We need a plain bearing for the outer end of a driven roller on a pool robot. Take the outer face of its fixed housing as zero, outward positive. The housing's bore runs from −13 to 0 and opens from 23.7 to 24.0 mm; a notch in its mouth is 4.2 mm wide, 3 deep and reaches 13.3 mm from the axis. Round the bore the housing is hollow and open at the face, out to a 52 mm rim. An acetal journal turns inside, 19.7 mm across at the inner end and 20.0 at +3, where its shoulder begins. A gear passes at +4. At its inner end the roller has a stop of its own, which it meets after moving 0.3 mm inward. The journal runs at 75 rpm and presses with up to 230 N when the drive stalls. Sand and chlorinated water get in; no grease. It should be replaceable without the housing. Quantity: 80,000 a year.

The journal is acetal, and acetal on acetal squeaks and wears. Polyethylene runs quietly against it, takes up no water and lets grit bed in. At 230 N on 20 x 14.5 mm the pressure is 0.8 MPa, and that only at a stall.

It is moulded, and its bore and barrel have a slight taper that matches their neighbours. The bore keeps about 0.3 mm of play to the journal along its length. The outside slips into the housing with 0.2 mm of play, so a worn bush can be pulled out by hand. A key 4 mm wide sits in the notch and keeps it from turning.

A flange 52 mm across and 2.5 thick covers the housing's open hollow, which would otherwise collect sand. It is also a second stop for end thrust: the journal's shoulder stands 0.5 mm away, so it touches only when the roller's inner stop, at 0.3 mm, has worn by 0.2 mm. The passing gear stands 1.5 mm away.

CAD program (build123d, mm):

```python
"""Hub bush. z points outward along the axis; the housing's outer face, the brief's zero, lies at z = HUB_TO = 145."""

import math
from build123d import *

WALL = 2.5
DRAFT = 1
PLAY = 0.25  # running clearance of moulded pieces, on the diameter
HUB_R, HUB_FROM, HUB_TO, BUSH_D, JOURNAL_D = 26, 132, 145, 24, 20


def tan(a):
    return math.tan(math.radians(a))


def oblong(x0, x1, y0, y1, r=0):
    return [(x0, y0, r), (x1, y0, r), (x1, y1, r), (x0, y1, r)]


def outline(corners, inset=0, z=0):
    """A closed line through corners (x, y, radius), drawn in by inset."""
    points = [Vector(x, y, z) for x, y, _ in corners]
    sense = math.copysign(1, sum(a.cross(b).Z for a, b in zip(points, points[1:] + points[:1])))
    bends = []
    for k, p in enumerate(points):
        a, b = (p - points[k - 1]).normalized(), (points[(k + 1) % len(points)] - p).normalized()
        p += Vector(-a.Y - b.Y, a.X + b.X) * (sense * inset / (1 + a.dot(b)))
        turn = math.atan2(a.cross(b).Z, a.dot(b))
        r = corners[k][2] and max(corners[k][2] - inset * sense * math.copysign(1, turn), 0.3)
        t = r * math.tan(abs(turn) / 2)
        bends.append((p - a * t, p + (b - a).normalized() * r * (1 / math.cos(turn / 2) - 1), p + b * t) if r else (p,))
    edges = []
    for last, bend in zip(bends[-1:] + bends, bends):
        edges.append(Edge.make_line(last[-1], bend[0]))
        if len(bend) > 1:
            edges.append(Edge.make_three_point_arc(*bend))
    return Wire(edges)


def prism(corners, z0, z1, draft=DRAFT, inset=0, at=None):
    """A body from z0 to z1 that narrows toward z1; the outline holds at z0, or at the height at."""
    level = z0 if at is None else at
    slope = math.copysign(tan(draft), z1 - z0) * math.copysign(1, draft)
    return Solid.make_loft([outline(corners, inset + (z - level) * slope, z) for z in (z0, z1)], ruled=True)


def turned(corners):
    """A profile (radius, z) turned about z."""
    return Solid.revolve(Plane.XZ * Face(outline([(*c, 0)[:3] for c in corners])), 360, Axis.Z)


def bush_key(grow=0):
    return prism(oblong(-2, 2, BUSH_D / 2 - 1, BUSH_D / 2 + 1.2), HUB_TO + grow, HUB_TO - 3, 0, -grow)


r, bore = BUSH_D / 2 - 0.1, (JOURNAL_D + PLAY) / 2
with BuildPart() as bush:
    add(turned([(bore - 0.1, HUB_FROM + 1), (r - 0.5, HUB_FROM + 1), (r - 0.14, HUB_FROM + 1.5), (r - 0.03, HUB_TO), (HUB_R, HUB_TO), (HUB_R, HUB_TO + WALL, 0.8), (bore + 0.04, HUB_TO + WALL)]))
    add(bush_key())  # lies in a notch of the seat

result = bush.part
```
